A white polypropylene jar holds one toxic-gas sensor. The jar has to say what is inside, with serial number, gas and expiry date.

- The jar's wall is round, about 27.7 mm across where the marking goes, and tapers by 0.5° a side.
- From the jar's foot, the wall is free between 1 mm and 38 mm. Above that sits the cap, which must come off without tearing the marking.
- The marking is applied by hand in one pass, after the jar is closed.
- It must survive six months in store and handling with damp gloves.

Damp gloves rule out paper, so this is a self-adhesive polyester film, 0.1 mm thick and metallised silver, cut to a plain rectangle. Polypropylene is hard to stick to, and the bent film pulls to straighten, so the adhesive must be a grade for low-energy plastics; with an ordinary one the ends may lift in store.

It is 50 mm long and 13.5 mm high. The jar measures about 87 mm round, so the label covers a little over half of it and leaves 37 mm bare. The two ends never meet, and a label that goes on slightly crooked shows no mismatch and has no overlap to lift.

At 13.5 mm high it fits easily below the cap. Over that height the jar's radius changes by only 0.12 mm, which thin film follows, so the blank can stay straight and needs no curved cut.

CAD program (build123d, mm):

```python
"""Jar label, as it lies on the jar. z runs up the jar's axis from the label's lower edge, which sits 14.5 mm above the jar's foot."""

from math import degrees, radians, tan
from build123d import *

DRAFT = 0.5
SLOPE = tan(radians(DRAFT))
JAR_D = 28
JAR_H = 47.5
LABEL_L, LABEL_H, LABEL_Z, FILM = 50, 13.5, 14.5, 0.1


def jar_r(z):
    return JAR_D / 2 - (JAR_H - z) * SLOPE


radius = jar_r(LABEL_Z + LABEL_H)
length = LABEL_L
height = LABEL_H
film = FILM

angle = degrees(length / (radius + film / 2))
with BuildPart() as label:
    with BuildSketch(Plane.XZ.rotated((0, 0, -90 - angle / 2))):
        with Locations((radius, 0)):
            Rectangle(film, height, align=Align.MIN)
    revolve(axis=Axis.Z, revolution_arc=angle)

result = label.part
```
